- This part insulates one end of a 24 V motor's iron stack from its winding, and keeps the coils in place. The same part serves both ends, so 12,000 are needed a year.
- Datum: the stack's end face.
- Stack: 16 mm long, bore 86 mm, 18 parallel-sided teeth 6.5 mm wide. The slots reach from about 45.3 to 57.3 mm radius and open to the bore through 2.5 mm mouths.
- Each tooth gets 20 turns of 1.06 mm wire, laid by a needle through the slot mouth. The coil's end builds up 2.3 mm near the bore and 3.4 mm at the slot's outer end.
- Wires from coil to coil run round outside the coils.
- Room: the bore stays clear; 61 mm radius outside; 6.5 mm from the datum.
- Winding tension, then varnish; up to about 100 °C in use.

One moulding can do both jobs: line the slots and hold the coils. PA6-GF30 stays stiff under winding tension and at 100 °C.

A 1.5 mm plate lies on the stack, from 43.5 mm radius, just clear of the bore, to 60 mm. From it, liners about 1 mm thick reach 7.8 mm into every slot. Two caps cover 15.6 of the 16 mm, so they can't meet and hold each other off the iron. The liners taper outside to enter the slots, and the slot openings widen toward the liners' tips for the mould's core.

At the inner end of each tooth a horn, 3.6 mm high, stops the 2.3 mm coil end from sliding into the bore. Outside, a continuous wall 4.2 mm high stands above the 3.4 mm build. Between coils and wall remains a trough for the connecting wires. The whole cap stands 5.7 mm off the stack, within the 6.5 allowed.

The part in CadQuery (millimetres):

```python
"""Insulator. An end cap of the stack: it lines half of each slot, and its walls keep the coils on the teeth."""

from math import cos, radians, sin
import cadquery as cq

SLOTS = 18
STATOR_BORE = 86
TOOTH, TOOTH_ROOT, SLOT_END, SLOT_MOUTH = 6.5, 45.3, 57.3, 2.5
CAP_THICK, CAP_WALL, LINER, LINER_LENGTH = 1.5, 4.2, 1.15, 7.8
CAP_INNER_R, CAP_OUTER_R = 43.5, 60


def slot_points(inset=0, mouth=SLOT_MOUTH):
    """A winding slot about +x, inset from the iron, open toward the bore."""
    half = radians(180 / SLOTS)
    beside = lambda along, off: (along * cos(half) + off * sin(half), along * sin(half) - off * cos(half))
    side = [(STATOR_BORE / 2 - 1, mouth / 2), (STATOR_BORE / 2 + 1.3 + 1.25 * inset, mouth / 2),
            beside(TOOTH_ROOT + inset, TOOTH / 2 + inset), beside(SLOT_END - inset, TOOTH / 2 + inset)]
    return [(x, -y) for x, y in side] + [((SLOT_END - inset) / cos(half), 0)] + side[::-1]


def outline(points, inset, z):
    """A closed wire through points at height z, with the four corners of the winding space rounded."""
    wire = cq.Wire.makePolygon([cq.Vector(x, y, z) for x, y in points], close=True)
    corners = [v for v in wire.Vertices() if abs(v.Y) > 3.5]
    return wire.fillet2D(max(1 - inset, 0.2), corners)


top, wide = CAP_THICK + CAP_WALL, SLOT_MOUTH + 0.6
liner = cq.Solid.makeLoft(
    [outline(slot_points(inset)[1:-1], inset, z) for inset, z in ((0.11, -LINER_LENGTH), (0.02, 0))], True)
room = cq.Solid.makeLoft(
    [outline(slot_points(inset, mouth), inset, z)
     for inset, mouth, z in ((LINER - 0.1, wide + 0.2, -LINER_LENGTH - 0.1), (LINER, wide, CAP_THICK))], True)
horn = (
    cq.Workplane("XY", origin=(TOOTH_ROOT, 0, CAP_THICK))
    .placeSketch(cq.Sketch().rect(1.4, TOOTH + 1.6).vertices().fillet(0.4))
    .extrude(CAP_WALL - 0.6, taper=1.5)
    .val()
)

slots = cq.Workplane("XY").polarArray(0, 180 / SLOTS, 360, SLOTS)
teeth = cq.Workplane("XY").polarArray(0, 0, 360, SLOTS)
cap = (
    cq.Workplane("XZ")
    .polyline([(CAP_INNER_R, 0), (CAP_OUTER_R, 0), (CAP_OUTER_R, CAP_THICK), (CAP_OUTER_R - 0.1, top),
               (CAP_OUTER_R - 1.2, top), (CAP_OUTER_R - 1.3, CAP_THICK), (CAP_INNER_R, CAP_THICK)])
    .close()
    .revolve(360, (0, 0, 0), (0, 1, 0))
    .union(slots.eachpoint(lambda loc: liner.moved(loc)))
    .cut(slots.eachpoint(lambda loc: room.moved(loc)))
    .union(teeth.eachpoint(lambda loc: horn.moved(loc)))
)

result = cap
```
